At the rear of a robot's head, a cross beam carries half the head's weight at each end, and a centre post on it joins the head to the neck; the brace ties the post's top to the beam so that the ends don't droop or shake. Measured from the head's middle plane and the beam's top face, the post is 30 mm wide and 29 high, with screw holes at ±5 mm. The beam has holes at ±62. All take 2.2 mm tapping screws, 5 mm in front of the post's rear face. The neck's yoke bolts flat against that face and must stay clear. A 12 mm motor is fitted later over each of the beam's holes, with its underside 14 mm above the beam. A spine lies on the brace with its underside 34 mm up, and shares the post's screws. Each beam end carries about 3 N, 100 mm out, with shaking. One brace a year, indoors.

The load is small: 3 x 100 / 62 = 5 N at each foot, and about 8 N along a leg. Stiffness and the way the print is laid matter more than strength.

Two sloping legs make a triangle with beam and post, which is far stiffer than a thicker beam. Each leg is about 6.8 mm thick and 9.5 wide, so its stress is only about 0.1 MPa. The brace is printed in ABS on its side, so that the layers run along the legs and no load pulls them apart.

The top bar is 5 mm thick, which fills the height between post and spine, and the spine's screws pass through it. The feet are 4 mm thick and flat, with their screws outside the legs, where a driver reaches them as long as the motors aren't in. The brace therefore goes on first, and to take it off the motors must come out. The rear face stays 0.5 mm short of the post's, so the yoke meets only the post. The legs start 0.5 mm outside the post's sides.

The model, in FreeCAD:

```python
"""Brace, drawn where it sits in the head: the beam's top face is z = -11, the post's rear face x = -34, and the head's front lies toward -x."""

import math

import FreeCAD as App
import Part
from FreeCAD import Vector

CLEAR = {1.6: 1.8, 2: 2.2, 2.2: 2.5, 2.5: 2.7, 2.9: 3.2, 3: 3.4, 4: 4.5}
WEB_W = 30
BEAM_TOP = -11
BEAM_X = (-46, -34)
POST_TOP, BRACE_TOP, BRACE_FOOT, HUB_SCREW = 18, 23, 62, (-39, 5)


def outline(points, x):
    """A face at x through corners (y, z) or (y, z, radius)."""
    corners = [Vector(x, p[0], p[1]) for p in points]
    bends = []
    for i, p in enumerate(points):
        corner = corners[i]
        if len(p) > 2 and p[2]:
            r = p[2]
            u = (corners[i - 1] - corner).normalize()
            v = (corners[(i + 1) % len(corners)] - corner).normalize()
            half_angle = u.getAngle(v) / 2
            setback = r / math.tan(half_angle)
            middle = corner + (u + v).normalize() * (r / math.sin(half_angle) - r)
            bends.append((corner + u * setback, middle, corner + v * setback))
        else:
            bends.append((corner,))
    edges = []
    for i, bend in enumerate(bends):
        edges.append(Part.LineSegment(bends[i - 1][-1], bend[0]).toShape())
        if len(bend) == 3:
            edges.append(Part.Arc(*bend).toShape())
    return Part.Face(Part.Wire(edges))


def prism(points, start, end):
    return outline(points, start).extrude(Vector(end - start, 0, 0))


def both_sides(half):
    return half + [(p[0], -p[1], *p[2:]) for p in reversed(half)]


foot = BEAM_TOP + 4
half = [(WEB_W / 2 + 0.5, POST_TOP), (BRACE_FOOT - 12, BEAM_TOP), (BRACE_FOOT + 4, BEAM_TOP), (BRACE_FOOT + 4, foot, 1), (BRACE_FOOT - 6, foot, 3), (WEB_W / 2 + 5, BRACE_TOP, 6)]
brace = prism(half + [(-p[0], *p[1:]) for p in reversed(half)], BEAM_X[0] + 2, BEAM_X[1] - 0.5)
holes = [
    Part.makeCylinder(CLEAR[2.2] / 2, BRACE_TOP - BEAM_TOP + 2, Vector(x, y, BEAM_TOP - 1))
    for x, y in both_sides([HUB_SCREW, (HUB_SCREW[0], BRACE_FOOT)])
]
brace = brace.cut(holes)

result = brace
Part.show(result)
```
